In a four-pole main switch, 1,000 a year, the carrier pushes four sprung contact bridges open together and lets them close, beside arcs at 400 V. From the switch's axis and its rail's front, the bridges, 6 mm wide and 2 mm thick, lie at x −15, 0, 15 and 30 mm with their front faces at 22 mm when open, each pushing forward with 18 N; the fixed contacts before them have their front faces at 30 mm and leave 6 mm free above and below the axis. A cam ring round the axis, 23 to 30 mm across, holds the carrier back at 41 mm, then recedes by 4.8 mm for a travel of 4 mm, and a cover 58 mm wide inside, centred at x 7.5 mm, guides it at both ends between ribs 6.3 to 6.6 mm apart.

The cam is in front of the fixed contacts and the bridges are behind them. So a bar runs across the front, and from it four forks, 2.6 mm thick, reach back 10.9 mm through the gap between the contacts and straddle the bridges.

Two noses, 13 mm either side of the axis, ride on the cam. The springs' 4 × 18 = 72 N act at x 7.5 mm, between the noses, so the bar doesn't tip. The nose nearer the outlying pole takes 72 × 20.5 / 26 = 57 N. Beyond it the bar bends with 18 × 2 + 18 × 17 = 342 N mm. At about 5.5 × 4 mm that makes 342 / 14.7 = 23 MPa, easy for glass-filled PBT, which is also stiff and flame-retardant.

The end shoes are 9.5 mm tall, against the bar's 4, to limit tilting as the cam drags the noses sideways. Once the contacts meet, the cam recedes 0.8 mm further, so the springs press on the contacts alone.

The model, in FreeCAD:

```python
"""Contact carrier. A bar with a fork on each bridge, two noses under the cam, and a tall shoe in each guide."""

import math
import FreeCAD as App
import Part
from FreeCAD import Vector

iso_pitch = 15
iso_t = 2
iso_poles = [(k - 1) * iso_pitch for k in range(4)]
iso_left, iso_right = iso_poles[0] - (iso_pitch + iso_t) / 2, iso_poles[-1] + (iso_pitch + iso_t) / 2
iso_split = 30
contact_w = 6
contact_t = 2
contact_gap = 4
tip_t = 1
contact_z = iso_split - contact_t
bridge_z = contact_z - 2 * tip_t - contact_gap - contact_t
carrier_w, carrier_bar_w, carrier_z, carrier_t, carrier_shoe = 6, 5.6, 31, 4, 2.6
cam_r = 13
cam_z = 41
least_draft = 0.6  # degrees, on the shoes


def outline(w, h, x, z, r=0):
    """A rectangle centred on (x, 0) at height z, with corners of radius r."""
    a, b = w / 2 - r, h / 2 - r
    corners = [Vector(x + a, b, z), Vector(x - a, b, z), Vector(x - a, -b, z), Vector(x + a, -b, z)]
    if not r:
        return Part.makePolygon(corners + corners[:1])
    arcs = [Part.makeCircle(r, c, Vector(0, 0, 1), 90 * i, 90 * (i + 1)) for i, c in enumerate(corners)]
    edges = []
    for i, arc in enumerate(arcs):
        following = arcs[(i + 1) % 4]
        edges += [arc, Part.makeLine(arc.valueAt(arc.LastParameter), following.valueAt(following.FirstParameter))]
    return Part.Wire(edges)


def pad(w, h, start, end, x, draft, r=0):
    """A block that has its full size at start; with draft, in degrees, it narrows toward end."""
    inset = abs(end - start) * math.tan(math.radians(draft))
    root = outline(w, h, x, start, r)
    tip = outline(w - 2 * inset, h - 2 * inset, x, end, r - inset if r else 0)
    return Part.makeLoft([root, tip], True, True)


iso_w, iso_mid = iso_right - iso_left, (iso_left + iso_right) / 2
carrier_l = iso_w - 2 * iso_t - 0.6

nose_h = cam_z - carrier_z
noses = []
for s in (1, -1):
    nose = Part.makeCone(2, 2 - nose_h * math.tan(math.radians(1)), nose_h, Vector(s * cam_r, 0, carrier_z))
    noses.append(nose.makeFillet(1.4, [e for e in nose.Edges if e.CenterOfMass.z > cam_z - 0.01]))

bar = pad(carrier_l - carrier_shoe, carrier_bar_w, carrier_z, carrier_z + carrier_t, iso_mid, 1)
shoes = [
    pad(carrier_shoe, carrier_w, carrier_z, cam_z - 0.5, iso_mid + s * (carrier_l - carrier_shoe) / 2, least_draft, r=0.5)
    for s in (1, -1)
]
forks = [pad(contact_w + 3.4, 2.6, carrier_z, bridge_z + 0.1, x, 1) for x in iso_poles]
part = bar.multiFuse(noses + shoes + forks)

for x in iso_poles:
    part = part.cut(Part.makeBox(contact_w + 0.3, 3, contact_t, Vector(x - (contact_w + 0.3) / 2, -1.5, bridge_z)))

result = part.removeSplitter()
Part.show(result)
```
